A wheel motor's fixed axle must be held on a robot's floor plate so that it can't turn. The axle is 17 mm thick with two level flats 14 mm apart, and its centre lies 10 mm above the plate. A cap presses on the upper flat, pulled down by four M6 screws that rise through the plate on 12 mm along the axle by 32 across. Two 4 mm dowels stand 8 mm out of the plate, 25 mm ahead of the axle and behind it; their pitch may be up to 1 mm off. A brake, 72 mm across, bolts to the outer face with two M4 screws, 62 mm apart and level with the axle. It hangs down past the plate's edge, which lies 13 mm outboard of the dowels, so the outer face must lie 14 mm outboard of them. Peak motor torque is 20 N m, brake torque 3.2, and the wheel puts 150 N on the axle 52 mm outboard of that face. There is room for 40 mm along the axle, 43 ahead of it and 40 behind. Forty a year.

The slot is the working feature: 17.1 wide and 13.5 deep, it supports the lower flat 3 mm above the plate. The block is 16.5 high, so the axle's upper flat stands 0.5 proud and the cap clamps the axle, not the block.

I mill it from 6061-T6, 28 x 76. The length along the axle spreads the wheel's 150 x 52 = 7.8 N m. The width across leaves metal outside the brake's holes, where 3.2 N m puts only 52 N on each screw.

Two tight dowel holes would jam if the dowels' pitch were off. The front one therefore locates in a reamed through hole, and the rear one only sets the angle, in a slot 6 long and 9 deep. Profile, axle slot, screw holes and front dowel hole are cut from the top in one set-up, so the axle's seat stays true to the front dowel.

CAD program (build123d, mm):

```python
"""Axle block. The front dowel locates it in a reamed hole; the rear one only clocks it, in a slot."""

from build123d import *

UP = (0, 0, 1)
DOWN = (0, 0, -1)
MIN_Z = (Align.CENTER, Align.CENTER, Align.MIN)
CLEAR = {2.5: 2.9, 3: 3.4, 4: 4.5, 5: 5.5, 6: 6.6}
LEAD_IN = 0.5
FLOOR_Z = 84
FLOOR_T = 8
FLOOR_TOP = FLOOR_Z + FLOOR_T
TYRE_D = 204
AXLE_Z = TYRE_D / 2
BEARING_ID = 17
AXLE_AF = 14
BRAKE_PCD = 62
BLOCK_W = 28
BLOCK_L = 76
CLAMP_GAP = 0.5
BLOCK_H = AXLE_Z + AXLE_AF / 2 - CLAMP_GAP - FLOOR_TOP
BLOCK_SLOT = (BEARING_ID + 0.1, AXLE_AF - CLAMP_GAP)
BLOCK_SCREWS = [(i * 6, k * 16) for i in (-1, 1) for k in (-1, 1)]
DOWEL_D = 4
DOWEL_Y = 25
DOWEL_SLIP = DOWEL_D + 0.03
DOWEL_SLOT = (6, DOWEL_D + 0.06, 9)  # length, width and depth: it takes the rear dowel, 1 mm off its pitch either way


def on(point, way=UP):
    """The place of a screw, nut or pin whose own +Z points that way."""
    return Plane(origin=point, z_dir=way).location


with BuildPart() as block:
    with BuildSketch():
        RectangleRounded(BLOCK_W, BLOCK_L, 2)
    extrude(amount=BLOCK_H)
    with Locations((0, 0, BLOCK_H - BLOCK_SLOT[1])):
        Box(BLOCK_W, *BLOCK_SLOT, align=MIN_Z, mode=Mode.SUBTRACT)
    chamfer([e for e in block.edges().filter_by(Axis.X).group_by(Axis.Z)[-1] if abs(e.center().Y) < BLOCK_SLOT[0]], LEAD_IN)
    with Locations(*BLOCK_SCREWS):
        Hole(CLEAR[6] / 2)
    with BuildSketch():
        with Locations((0, DOWEL_Y)):
            SlotOverall(*DOWEL_SLOT[:2], rotation=90)
    extrude(amount=DOWEL_SLOT[2], mode=Mode.SUBTRACT)
    chamfer(block.faces().sort_by(Axis.Z)[0].inner_wires().sort_by(Axis.Y)[-1].edges(), LEAD_IN)
    with Locations(on((0, -DOWEL_Y, 0), DOWN)):
        CounterSinkHole(DOWEL_SLIP / 2, DOWEL_SLIP / 2 + LEAD_IN, counter_sink_angle=90)
    with Locations(*[on((0, k * BRAKE_PCD / 2, AXLE_Z - FLOOR_TOP), (1, 0, 0)) for k in (-1, 1)]):
        Hole(CLEAR[4] / 2)

result = block.part
```
